Two round windows close the openings in a small lamp pod under a drone's belly. One has a lamp behind it; the other only matches it.

Work from the inner face of the pod's wall. The hole is 7.7 mm in diameter and 1.3 mm deep, measured to the top of a raised rim outside. Behind the wall there is a flat at least 11 mm wide. The lamp's chip, 3.5 x 2.8 mm, ends 1.5 mm behind that face. The window goes in from inside before the pod is fixed down, and must not be able to fall out.

It should look clear and pass light evenly. It meets grass, grit and cleaning cloths. Quantity: 200,000 a year.

Fitting from inside suggests a plug with a flange: the wall itself then keeps the window from falling out. The glue stops it rattling, and alone holds it against a push from outside. A thumb pressing a cloth with 20 N puts 1.2 MPa on the 16.5 mm² ring where flange and wall meet, so the glue must be a rigid one that suits both plastics. The plug is 7.6 mm across in the 7.7 mm hole. The flange is 9.0 mm across and 1.0 mm thick, which leaves 0.5 mm to the lamp.

Clear PC resists knocks better than acrylic, and a polished mould gives the finish without further work. The parting line runs behind the flange, out of sight. The sides of the plug and the flange lie in the same polished half of the mould, and straight ones would scrape along it for their full 1 mm as the window comes out. Both therefore narrow by about 1° toward the outer face; over 1 mm that takes only 0.02 mm off each side.

The outer face is a very shallow cone, from 1.0 mm at its edge to 1.2 mm at the centre. It stays below the 1.3 mm rim, so the rim takes most of the rubbing.

A shallow pocket 0.8 mm deep is sunk in the back. It brings the middle down to 1.4 mm, nearer the thickness of the flange, so the window is less likely to show a sink mark. It also gives the chip more air.

The model, in CadQuery:

```python
"""Pod window. z = 0 is the face of its flange that lies against the pod."""

import cadquery as cq

OVAL_WINDOW_D = 7.6

# Flange and plug narrow toward the outer face, to leave the mould
window = (
    cq.Workplane("XZ")
    .polyline([
        (0, -0.2),
        (OVAL_WINDOW_D / 2 - 0.9, -0.2),
        (OVAL_WINDOW_D / 2 - 0.6, -1),
        (OVAL_WINDOW_D / 2 + 0.7, -1),
        (OVAL_WINDOW_D / 2 + 0.68, 0),
        (OVAL_WINDOW_D / 2, 0),
        (OVAL_WINDOW_D / 2 - 0.02, 1),
        (0, 1.2),
    ])
    .close()
    .revolve(360, (0, 0, 0), (0, 1, 0))
)

result = window
```
